This rod keeps a palletizing arm's tool level: it ties a fixed eye on the frame to a swinging plate at the elbow, 1,240 mm away, pin to pin.

At the frame end, our datum, it straddles an eye 64 mm wide and 98 across. A pin with a 49.96 mm land enters from one side. Its flange, with four M6 screws on a 66 mm circle, seats 61 mm from the eye's middle; a 49.96 mm sleeve fills the other side. At the far end the rod itself holds two 32008 bearings (40 × 68 × 19), back to back, with a 2.5 mm circlip between them and 8 mm seals outside. The plate's boss begins 35 mm from their middle.

At full lean the frame's shoulder ring rises to the line between the pins, about 475 mm from the datum, on the front side. The load is 3.2 kN of pull at rest; allow double, either way, for stops. 300 a year.

A straight rod would hit the shoulder ring, so the shank lies behind the line of the pins: 30 mm at the frame end, slanting back by 2°. It passes the ring with more than 10 mm to spare.

That offset bends the rod. At 69 mm, 3.2 kN makes 221 N m. An I section 56 mm deep and 44 wide, with flanges and web of 10, bears about 15 MPa, or 30 when the load doubles. Ductile iron takes that easily.

Sand casting gives fork, eye and shank in one piece. Four pockets on each side, parted by ribs, keep the sections even and draw from the mould.

The fork has a 70 mm gap, 3 mm clear of the eye on each side, and prongs of 26 mm bored to 50. The far eye is 64 mm wide, also 3 mm clear of its neighbour, with a groove for the circlip in its middle. Both ends are bored in one holding, which keeps the pins parallel and the length true.

CAD program (CadQuery, mm):

```python
"""Level rod."""

import math
import cadquery as cq

LOWER_ARM = 1240
DRAFT = 1
PITCH = {3: 0.5, 4: 0.7, 5: 0.8, 6: 1, 8: 1.25, 10: 1.5, 12: 1.75, 16: 2}
TAP_DRILL = {3: 2.5, 4: 3.3, 5: 4.2, 6: 5, 8: 6.8, 10: 8.5, 12: 10.2, 16: 14}
LEAD_IN = 1
TIGHT = 0.04  # interference of a bearing ring that is pressed
TOOLING_D = 8.5  # holes that clamp a casting to the machine's table
EYE_R, EYE_W, EYE_CUP, EYE_GAP = 49, 64, 68, 3
EYE_BORE = EYE_CUP - TIGHT
LAND_D = 50
CLIP_GROOVE = 71
CLIP_SLOT = 2.65
FORK_GAP = EYE_W / 2 + EYE_GAP
PRONG_W = 26
PIN_CIRCLE = 66
ROD_FLANGE = 10
ROD_WEB = 10
ROD_RIB = 16
BAY_R = 13
LEVEL_ROD_W, LEVEL_ROD_DEPTH, LEVEL_ROD_RIBS = 44, 56, [108 + 266 * k for k in range(5)]  # four pockets
LEVEL_ROD_SET, LEVEL_ROD_SLANT = 30, 2  # its shank lies behind the pins, to pass the shoulder ring at full lean


class Round(tuple):
    """A circle (x, y, r) in an outline."""


def outline(*corners, plane="XY"):
    """A closed wire, anticlockwise: (x, y) is a corner, (x, y, r) a rounded one, and a Round a circle that the edge wraps."""
    spots = [(cq.Vector(*c[:2]), c[2] if isinstance(c, Round) else 0) for c in corners]
    legs = []
    for (a, ra), (b, rb) in zip(spots, spots[1:] + spots[:1]):
        span = b - a
        heading = math.atan2(span.y, span.x) + math.asin((ra - rb) / span.Length)
        out = cq.Vector(math.sin(heading), -math.cos(heading))
        legs.append((a + out * ra, b + out * rb, heading))

    # how much of the legs the rounding of each corner takes
    trims = [
        abs(c[2] * math.tan((legs[i][2] - legs[i - 1][2]) / 2)) if len(c) == 3 and not isinstance(c, Round) else 0
        for i, c in enumerate(corners)
    ]
    lines = []
    for (start, end, heading), trim, next_trim in zip(legs, trims, trims[1:] + trims[:1]):
        along = cq.Vector(math.cos(heading), math.sin(heading))
        lines.append((start + along * trim, end - along * next_trim))

    wire = cq.Workplane(plane).moveTo(lines[0][0].x, lines[0][0].y)
    for (_, end), (onward, _) in zip(lines, lines[1:] + lines[:1]):
        wire = wire.lineTo(end.x, end.y)
        if (onward - end).Length > 0.001:
            wire = wire.tangentArcPoint((onward.x, onward.y), relative=False)
    return wire.close()


def both_sides(*half):
    """The corners of an outline that is symmetric about x, from those of its upper half, left to right."""
    return [(c[0], -c[1], *c[2:]) for c in half] + list(half[::-1])


def drafted(sketch, height, edge=0):
    """A cast body, narrowing both ways from the parting at z = 0, its end edges rounded."""
    half = sketch.extrude(height, taper=DRAFT)
    if edge:
        half = half.faces(">Z").edges().fillet(edge)
    return half.union(half.mirror("XY"))


def turned(section):
    """A body of revolution about z from the corners of its half section, (radius, z)."""
    return cq.Workplane("XZ").polyline(section).close().revolve(360, (0, 0), (0, 1))


def bore(d, depth):
    """The room of a bored seat from z = 0 down, with a lead-in at both mouths."""
    r, wide = d / 2, d / 2 + LEAD_IN + 1
    return turned([(0, 1), (wide, 1), (r, -LEAD_IN), (r, LEAD_IN - depth), (wide, -depth - 1), (0, -depth - 1)])


def tapped(d, depth):
    """The room of a blind thread, drilled three pitches deeper; it ends in the drill's point."""
    r, core, deep = d / 2, TAP_DRILL[d] / 2, depth + 3 * PITCH[d]
    point = deep + core * math.tan(math.radians(31))
    return turned([(0, 0.5), (r, 0.5), (r, -depth), (core, -depth), (core, -deep), (0, -point)])


def pocket(shape, start, end):
    """A cast pocket between two ribs, in the lower side of the rod, with draft and a rounded floor."""
    x0, x1 = start + ROD_RIB / 2 + BAY_R, end - ROD_RIB / 2 - BAY_R
    inner = cq.Face.makeFromWires(shape.offset2D(-ROD_FLANGE - BAY_R)[0])
    window = cq.Face.makeFromWires(cq.Workplane("XY").center((x0 + x1) / 2, 0).rect(x1 - x0, 600).val())
    bay = inner.intersect(window).Faces()[0].outerWire().offset2D(BAY_R)[0]
    return (
        cq.Workplane("XY")
        .add(bay)
        .toPending()
        .extrude((LEVEL_ROD_W - ROD_WEB) / 2 + 1, taper=4)
        .faces(">Z")
        .edges()
        .fillet(6)
        .translate((0, 0, -LEVEL_ROD_W / 2 - 1))
    )


def boss(x, y, radius, height):
    return drafted(cq.Workplane("XY").center(x, y).circle(radius), height)


def on_shank(along, back=0):
    """A point of the level rod's shank, so far behind its middle line."""
    return along, LEVEL_ROD_SET + along * math.tan(math.radians(LEVEL_ROD_SLANT)) + back


CLEVIS_HALF = FORK_GAP + PRONG_W


def level_rod_outside():
    half, neck = LEVEL_ROD_DEPTH / 2, LEVEL_ROD_RIBS[0] + 6
    shank = outline(
        on_shank(70, -half),
        (*on_shank(LOWER_ARM - 85, -half), 40),
        Round((LOWER_ARM, 0, EYE_R - 3)),
        (*on_shank(LOWER_ARM - 45, half), 70),
        on_shank(70, half),
    )
    clevis = outline(
        Round((0, 0, EYE_R - 3)),
        on_shank(neck, -half - 1),
        on_shank(neck, half + 1),
        (*on_shank(45, half + 1), 100),
    )
    plan = outline(
        *both_sides(
            (-60, CLEVIS_HALF - 3),
            (80, CLEVIS_HALF - 3, 25),
            (100, LEVEL_ROD_W / 2 + 2, 12),
            (neck - 1, LEVEL_ROD_W / 2 - 4),
        ),
        plane="XZ",
    )

    # a rod of I section: a pocket on each side from each rib to the next
    rod = drafted(shank, LEVEL_ROD_W / 2, edge=3)
    for start, end in zip(LEVEL_ROD_RIBS, LEVEL_ROD_RIBS[1:]):
        room = pocket(shank.val(), start, end)
        rod = rod.cut(room).cut(room.mirror("XY"))

    # the clevis: its side view, drafted from the middle, trimmed to its plan
    fork = drafted(clevis, CLEVIS_HALF).intersect(plan.extrude(400, both=True))

    return (
        rod.union(fork)
        .union(boss(0, 0, EYE_R, CLEVIS_HALF))
        .union(boss(LOWER_ARM, 0, EYE_R, EYE_W / 2))
    )


def level_rod_gap():
    return cq.Workplane("XY").box(164, 150, 2 * FORK_GAP).edges("|Y").fillet(14).translate((-8, 0, 0))


def make_level_rod():
    rod = level_rod_outside().cut(level_rod_gap())
    rod = rod.cut(bore(LAND_D, 2 * CLEVIS_HALF).translate((0, 0, CLEVIS_HALF)))

    # the seat of a pair of bearings, with the groove of the circlip between their cups
    rod = rod.cut(bore(EYE_BORE, EYE_W).translate((LOWER_ARM, 0, EYE_W / 2)))
    rod = rod.cut(cq.Workplane("XY").cylinder(CLIP_SLOT, CLIP_GROOVE / 2).translate((LOWER_ARM, 0, 0)))

    screw = tapped(6, 14)
    for k in range(4):
        angle = math.radians(45 + 90 * k)
        x, y = PIN_CIRCLE / 2 * math.cos(angle), PIN_CIRCLE / 2 * math.sin(angle)
        rod = rod.cut(screw.translate((x, y, CLEVIS_HALF)))

    tooling = (
        cq.Workplane("XY")
        .pushPoints([on_shank(160), on_shank(1120)])
        .circle(TOOLING_D / 2)
        .extrude(ROD_WEB / 2 + 0.5, both=True)
    )
    return rod.cut(tooling)


result = make_level_rod()
```
